A drone's satellite receiver and compass must stand clear of the batteries' currents, so this part carries them 130 mm above the lid, centred 52 mm aft of the lid's middle. They sit under a cap with a 43 mm foot and three 2.2 mm tapping screws on a radius of 18.5; cap and receiver weigh 40 g, and a hard landing makes that 6 N. The lid is flat but for a hump across its middle, 108 mm fore and aft, 192 across and 60 high, with sides leaning 8 degrees, a top edge rounded to 42 mm and a 4 mm fillet at its foot, and the receiver's 2 mm lead goes down through an 8 mm hole 68 mm aft. The lid is painted red ABS and is lifted off at every battery change; 30 a year.

The hump is in the way of a simple mast, so the part stands astride it, with feet on the flat lid before and behind. That makes the base 154 mm long and 56 wide. The top is 86 x 48, and its rear end is centred under the cap, so the front slopes and the back stands nearly upright.

With only 6 N to carry, weight decides the walls: 1.8 mm at the foot, hollow and open below. The roof is 10 mm thick, because the cap's screws need pilot holes 8 mm deep. An 8 mm hole between them takes the lead, which drops inside to the lid's own hole.

The underside copies the hump with a 0.6 mm gap for adhesive, while the feet rest on the lid and set the height. I print it in ASA, which stands sun, upside down on its roof, so the hollow needs no support. Thirty a year would never pay for a mould. It is painted with the lid's red.

The model, in CadQuery:

```python
"""Turret. Stands on the lid, astride its hump."""

import math
import cadquery as cq

LID_WALL = 2
GASKET_SQUEEZED = 3.7
LID_H = LID_WALL + GASKET_SQUEEZED
HUMP_L, HUMP_H, HUMP_EDGE, HUMP_FOOT, HUMP_DRAFT = 108, 60, 42, 4, 8
TURRET_FOOT, TURRET_TOP = (1, 154, 56), (33, 86, 48)  # centre x, length, width
TURRET_H, TURRET_EDGE, TURRET_WALL, TURRET_ROOF, BOND = 130, 4, 1.8, 10, 0.6
CAP_X = 52
CAP_SCREW_R = 18.5
PILOT_HOLE, PILOT_DEPTH = 1.8, 8  # for the tapping screws
LEAD_HOLE = 8


def crown(inset):
    """The lid's body under the turret: a flat top with a hump across it."""
    top = -inset
    side = HUMP_L / 2 + HUMP_FOOT * 1.5
    foot = HUMP_L / 2 - inset
    shoulder = foot - HUMP_H * math.tan(math.radians(HUMP_DRAFT))
    reach = TURRET_FOOT[2]
    return (
        cq.Workplane("XZ")
        .polyline([
            (-side, -LID_H), (side, -LID_H), (side, top), (foot, top),
            (shoulder, top + HUMP_H), (-shoulder, top + HUMP_H),
            (-foot, top), (-side, top),
        ])
        .close()
        .extrude(reach, both=True)
        .edges("|Y and >Z")
        .fillet(HUMP_EDGE - inset)
        .edges(cq.selectors.BoxSelector(
            (-foot - 0.1, -1, top - 0.1), (foot + 0.1, 1, top + 0.1)
        ))
        .fillet(HUMP_FOOT + inset)
    )


def fin(inset, roof):
    (x0, length0, width0), (x1, length1, width1) = TURRET_FOOT, TURRET_TOP
    return (
        cq.Workplane("XY")
        .pushPoints([(x0, 0)])
        .slot2D(length0 - 2 * inset, width0 - 2 * inset)
        .workplane(offset=TURRET_H - roof)
        .pushPoints([(x1, 0)])
        .slot2D(length1 - 2 * inset, width1 - 2 * inset)
        .loft()
    )


turret = (
    fin(0, 0)
    .faces(">Z")
    .edges()
    .fillet(TURRET_EDGE)
    .cut(fin(TURRET_WALL, TURRET_ROOF))
    .cut(crown(-BOND))
)
turret = (
    turret.faces(">Z")
    .workplane(origin=(CAP_X, 0, TURRET_H))
    .hole(LEAD_HOLE, TURRET_ROOF)
    .polarArray(CAP_SCREW_R, 180, 360, 3)
    .hole(PILOT_HOLE, PILOT_DEPTH)
)

result = turret
```
